- This is the rear wall of a closed electronics hull on an indoor robot. It lets the boards' heat out and gives access to their plugs.
- Heights are from the floor; depths are from the hull's rear face.
- Side plates: inner faces 192 mm apart, each with 4.5 mm holes at heights 78 and 106 mm, 12 mm deep.
- Hull floor: underside at 44 mm, ending 2.2 mm deep, with side flanges up to 62 mm.
- Deck: underside at 145 mm, reaching the rear face, with 1.9 mm thick side flanges down to 121 mm.
- A 5 mm foam filter, 188 mm wide, covers the whole inside against extinguishing powder and needs a surface to hold it.
- No load beyond handling. Five are needed a year.

Heat has to leave while powder stays out, so the wall is a perforated backing for the foam. Nine upright slots, each 5 by 36 mm at 14 mm pitch, open about 1,570 mm². The 9 mm bars between them leave the foam something to be glued to.

The part is 1.21 mm 5052-H32 sheet, laser-cut with its slots and bent once at each side. The flanges stand between heights 68 and 116 mm, which fits them between the floor's flanges and the deck's with 6 and 5 mm to spare. Each carries two clinch nuts, so four M4 screws from outside free the plate.

Between the deck's flanges the sheet is 185.6 mm wide, so that it slides past them. At that width it would stop 3.2 mm short of each side plate lower down. The 188 mm foam would cover only 1.2 mm of that slit, and powder could get in through the other 2 mm, just above and below the plate's flanges. From 44 to 66.5 mm and from 117.5 to 120.5 mm high the sheet is therefore 191.2 mm wide. These wings clear the end of the hull floor by 1 mm.

Small gaps remain beyond the foam's edge: 0.4 mm at each side plate, 0.5 mm under the deck's flanges, and 1.5 mm of bend relief at each end of the plate's flanges. Some powder can still get in there. To shut them, the foam's designer is asked to cut it 194 mm wide below 68 mm and from 116 to 121 mm high, so that it presses against the side plates and the floor's flanges. This wider foam isn't made yet. The sheet runs from 44 to 144 mm high, about 1 mm short of the deck.

CAD program (build123d, mm):

```python
"""Tail plate. Vents the hull, and comes off for the boards and their plugs.
Drawn lying on its outer face: y is the height from the floor, z the depth from the hull's rear face."""

from build123d import *

PAN_T = 1.21
SHEET_BEND = 2  # inside radius
HULL_IN = 96  # half the width between the side plates
BELLY_Z = 44
PAN_FLANGE = 18
PAN_NUT_UP = 12
TAIL_SPAN, TAIL_FLANGE, TAIL_NUTS = (BELLY_Z, 144), (68, 116), (78, 106)
BEND_RELIEF, SHEET_PLAY = 1.5, 0.4  # between wings and flanges; between wings and side plates
WING_TOP = 120.5  # just under the deck's flanges
VENT_W, VENT_H, VENT_Z, VENT_PITCH, VENTS = 5, 36, 100, 14, 9  # in the tail plate
CLINCH = {3: (4.2, 6.3, 1.5), 4: (5.4, 7.9, 2), 5: (6.4, 8.7, 2)}  # shank, body and height of the clinch nuts
SIDES = (-1, 1)
UP = (Align.CENTER, Align.CENTER, Align.MIN)
X, Y, Z = Vector(1, 0, 0), Vector(0, 1, 0), Vector(0, 0, 1)
CUT = Mode.SUBTRACT


def at(point, way=Z, x_way=None):
    """A place whose z axis points along way."""
    return Plane(origin=point, x_dir=x_way, z_dir=way).location


def slab(x0, x1, y0, y1, z0, z1, mode=Mode.ADD):
    with Locations(((x0 + x1) / 2, (y0 + y1) / 2, (z0 + z1) / 2)):
        Box(abs(x1 - x0), abs(y1 - y0), abs(z1 - z0), mode=mode)


def rods(starts, way, d, length, mode=Mode.ADD):
    with Locations(*[at(p, way) for p in starts]):
        Cylinder(d / 2, length, align=UP, mode=mode)


def bores(starts, way, d, depth, lead=0.0):
    """Holes from their mouths along way, with a lead-in."""
    rods(starts, way, d, depth, CUT)
    if lead:
        with Locations(*[at(p, way) for p in starts]):
            Cone(d / 2 + lead, d / 2, lead, align=UP, mode=CUT)


def outline(corners, plane=Plane.XY):
    """A sketch through ((u, v), radius) corners."""
    points = [p for p, _ in corners]
    turn = sum(a[0] * b[1] - b[0] * a[1] for a, b in zip(points, points[1:] + points[:1]))
    with BuildSketch(plane) as sketch:
        Polygon(*(points if turn > 0 else points[::-1]), align=None)
        for point, radius in corners:
            if radius:
                fillet(sketch.vertices().sort_by_distance((*point, 0))[0], radius)
    return sketch.sketch


def fold(corner, ways, leg, t, radius, plane):
    """Section of a square bend and its leg: the outside corner, then the signs of the ways into the sheet and along the leg."""
    (u, v), (a, b), reach = corner, ways, radius + t
    return outline([((u + a * reach, v), 0), ((u, v), reach - 1e-4), ((u, v + b * leg), 0), ((u + a * t, v + b * leg), 0),
                    ((u + a * t, v + b * t), radius - 1e-4), ((u + a * reach, v + b * t), 0)], plane)


PAN_HALF = HULL_IN - PAN_T - SHEET_BEND


def hull_sheet(span, flange, nuts):
    """A sheet along y with a flange to each side plate; its outer face is z = 0."""
    with BuildPart() as sheet:
        slab(-PAN_HALF, PAN_HALF, *span, 0, PAN_T)
        for s in SIDES:
            extrude(fold((s * HULL_IN, 0), (-s, 1), PAN_FLANGE, PAN_T, SHEET_BEND, Plane.XZ.offset(-flange[0])), amount=flange[1] - flange[0], dir=Y)
            bores([(s * HULL_IN, y, PAN_NUT_UP) for y in nuts], -s * X, CLINCH[4][0], PAN_T)
    return sheet.part


def vents():
    with BuildSketch() as slots:
        with Locations((0, VENT_Z)), GridLocations(VENT_PITCH, 0, VENTS, 1):
            SlotOverall(VENT_H, VENT_W, rotation=90)
    return slots.sketch


with BuildPart() as plate:
    add(hull_sheet(TAIL_SPAN, TAIL_FLANGE, TAIL_NUTS))
    for y0, y1 in ((BELLY_Z, TAIL_FLANGE[0] - BEND_RELIEF), (TAIL_FLANGE[1] + BEND_RELIEF, WING_TOP)):  # wings, which reach out to the side plates
        slab(SHEET_PLAY - HULL_IN, HULL_IN - SHEET_PLAY, y0, y1, 0, PAN_T)
    extrude(vents(), amount=PAN_T, mode=CUT)

result = plate.part
```
